The job is to close the spring side of an oil compensator in a prosthetic ankle and to hold up its spring. Heights run upward from the underside of the aluminium body. The hole there is 18.3 mm wide for the first 1.5 mm, tapped M16 x 1 to 14 mm, 15 mm wide to 15.5, and then the piston's 14 mm bore. The piston must be stopped from below at 16 mm. In normal charge it stands at 19.5 mm, on a spring of 11 mm outside diameter that is 15.5 mm long there and presses with 38 N, rising to 56 N at the stop. A spigot under the piston, 8 mm wide and 2 mm long, centres the spring. At full tilt the ankle's base meets the underside, so nothing may project. With the ankle level, the base's solid top lies 4.5 mm below the underside, right across the hole. Air behind the piston has to breathe, and the technician wants to gauge the piston's position from below. One per ankle, 1,200 a year.

Spring seat, stop and closure fall on one axis, so a single turned piece does all three. Stainless 303 machines easily and doesn't rust in a space that breathes.

The spring needs 15.5 mm under a piston at 19.5, which puts its seat 4 mm up. The cap is therefore a cup with a 4 mm floor and an 11.5 mm well. Above the thread the cup's wall continues as a stem of 13.5 mm outside diameter. It reaches 0.5 mm into the piston's bore and ends at 16 mm, where its rim stops the piston.

An 18 mm head, 1.5 mm thick, lies flush in its recess and sets the cap's depth. Over it a relief of 14.6 mm diameter clears the thread's run-out, and a 0.7 mm chamfer starts the thread.

The 5 mm hexagon socket is broached right through the floor. It takes the key, lets the air in and out, and is the way by which the piston is gauged from below.

The spigot itself is out of a gauge's reach on a charged ankle. The gauge would have to reach 17.5 mm up from a gap of 4.5 mm, and with the base taken off, the charged oil would push the ankle's pistons outward a little, and the compensator's piston would rise from the place that is to be gauged. The pump's pressure is no substitute: 38 N on the bore's 154 mm² is 2.5 bar, but the spring gains only 5.1 N per mm, so 5 N of friction at the piston's seal would put the piston 1 mm out.

The piston's designer is therefore asked for an indicator stem under the spigot, 3 mm in diameter and 14 mm long, with a tolerance that only shortens it. It hangs down through the spring toward the socket, which leaves it 1 mm of air all round. Its end is flush with the cap's underside when the piston is on its stop, and 3.5 mm up in normal charge. The gauge is then a strip 0.5 mm thick with a tab that stands 3.5 mm above it. At 4 mm in all, it slides into the gap while the ankle is level. It is held flat against the cap at filling, and the pumping ends when the stem touches the tab. Before filling, the spring holds the piston 4.5 mm higher and the stem's end 8 mm up, clear of the key. Until the piston has this stem, the technician can't gauge a charged ankle.

The model, in CadQuery:

```python
"""Compensator cap. Its stem stops the piston. Its key socket vents the spring's room, and lets a gauge reach the indicator stem that is asked for under the piston."""

import math
import cadquery as cq

STORE_WELL_D = 11.5
STORE_CAP_L, STORE_CAP_FLOOR, STORE_HEAD_D, STORE_HEAD_T, STORE_THREAD, STORE_KEY = 16, 4, 18, 1.5, 16, 5
STORE_CAP_STEPS, STORE_CAP_RELIEF = [(STORE_HEAD_D, STORE_HEAD_T), (STORE_THREAD, 12.5), (13.5, STORE_CAP_L)], (14.6, STORE_HEAD_T, 3.5)


def band(inner, outer, start, end):
    """The ring that a groove takes out."""
    return cq.Workplane("XY", origin=(0, 0, start)).circle(outer / 2).circle(inner / 2).extrude(end - start)


cap = cq.Workplane("XY")
for d, height in STORE_CAP_STEPS:
    cap = cap.union(cq.Workplane("XY").circle(d / 2).extrude(height))

d, start, end = STORE_CAP_RELIEF
cap = cap.cut(band(d, STORE_HEAD_D, start, end))
cap = (
    cap.edges("%CIRCLE")
    .filter(lambda e: abs(e.radius() - STORE_THREAD / 2) < 0.01)
    .edges(">Z")
    .chamfer(0.7)
)

well = cq.Workplane("XY", origin=(0, 0, STORE_CAP_FLOOR)).circle(STORE_WELL_D / 2).extrude(STORE_CAP_L)
key = cq.Workplane("XY").polygon(6, STORE_KEY / math.cos(math.pi / 6)).extrude(STORE_CAP_FLOOR)

result = cap.cut(well).cut(key)
```
